Two upright steel plates carry the suspension of a tracked machine. Pins through both plates hold the upper ends of its struts and guide the sliding fork of the front idler. One kind of pin serves all these places.

- Plates: 5 mm outside, 8 mm inside, with 56 mm between them and reamed 16 mm holes in line.
- In the middle of the gap a strut's eye, 25.6 mm wide with a lined 16 mm bore, swings on the pin. It must never run on a thread.
- A loose 15 mm bush at each side spaces the eye from the plates, with 0.4 mm of play in all. A pin that only guides the fork has a 56 mm sleeve instead.
- Load: up to 6 kN across the pin at the eye, with shocks.
- The pin goes in from the outside and must not work loose. A guard fitted later leaves 50 mm for its head.
- Workshops remove it with ordinary spanners. Mud and wash water reach it.
- Each machine has six, so 360 are needed a year.

A standard bolt could put its thread under the eye or in a plate. This pin has a plain shank through both plates, 15.96 mm in diameter, and its thread starts beyond them.

The eye spreads 6 kN over 25.6 mm, between plates whose middles are 62.5 mm apart. That bends the pin with 3 kN × (31.25 − 6.4) mm = 75 N m, or 187 MPa, which C45 bears.

The shank is 68.8 mm long against 69 mm over the plates. An M12 thread follows, behind a 9.4 mm relief that lets the tool run out, and is long enough for a washer and a locknut.

At a strut the nut draws the plates in by 0.2 mm, and then the washer meets the end of the shank, so the eye keeps 0.2 mm of its play. Inside its chamfer that end is 13.96 mm across, and the washer's bore is 13 mm, so they meet on only 20 mm². The locknut therefore gets just 10 N m beyond its own drag: about 4.2 kN, or 205 MPa on that edge. The full torque of an M12 bolt would crush the edge and pinch the eye.

It is turned from hexagon bar, so the 22 mm head needs no milling, and then zinc-plated.

The part in OpenSCAD (millimetres):

```openscad
// Guide bolt.

$fn = 96;

PITCH = 1.75;  // coarse thread M12
SLIP = 0.04;  // a pin or shaft under its bore
NIP = 0.2;  // the shank ends so far inside the plate's outer face
CARRIER_IN = 28;  // inner faces of the carrier plates from the middle of their gap
CARRIER_T = 8;  // the inner plate
OUTER_T = 5;  // and the outer one
CARRIER_OUT = CARRIER_IN + OUTER_T;
CARRIER_BACK = CARRIER_IN + CARRIER_T;

PIN_L = CARRIER_OUT + CARRIER_BACK - NIP;
PIN_RELIEF = 4.15;

function relief_d(thread) = round(10 * (thread - 1.5 * PITCH)) / 10;

// Its plain shank goes through both carrier plates.
module shoulder_pin(shank, across, head, thread, thread_l) {
    shank_r = (shank - SLIP) / 2;
    relief_r = relief_d(thread) / 2;
    thread_r = thread / 2;
    end = -PIN_L - thread_l;

    linear_extrude(head)
        circle(r = across / 2 / cos(30), $fn = 6);

    // shank, relief and thread, rooted inside the head
    rotate_extrude()
        polygon([
            [0, head / 2],
            [0, end],
            [thread_r - 1.5, end],
            [thread_r, end + 1.5],
            [thread_r, -PIN_L - PIN_RELIEF],
            [relief_r, -PIN_L - PIN_RELIEF],
            [relief_r, -PIN_L],
            [shank_r - 1, -PIN_L],
            [shank_r, -PIN_L + 1],
            [shank_r, head / 2]
        ]);
}

shoulder_pin(shank = 16, across = 22, head = 7, thread = 12, thread_l = 21);
```
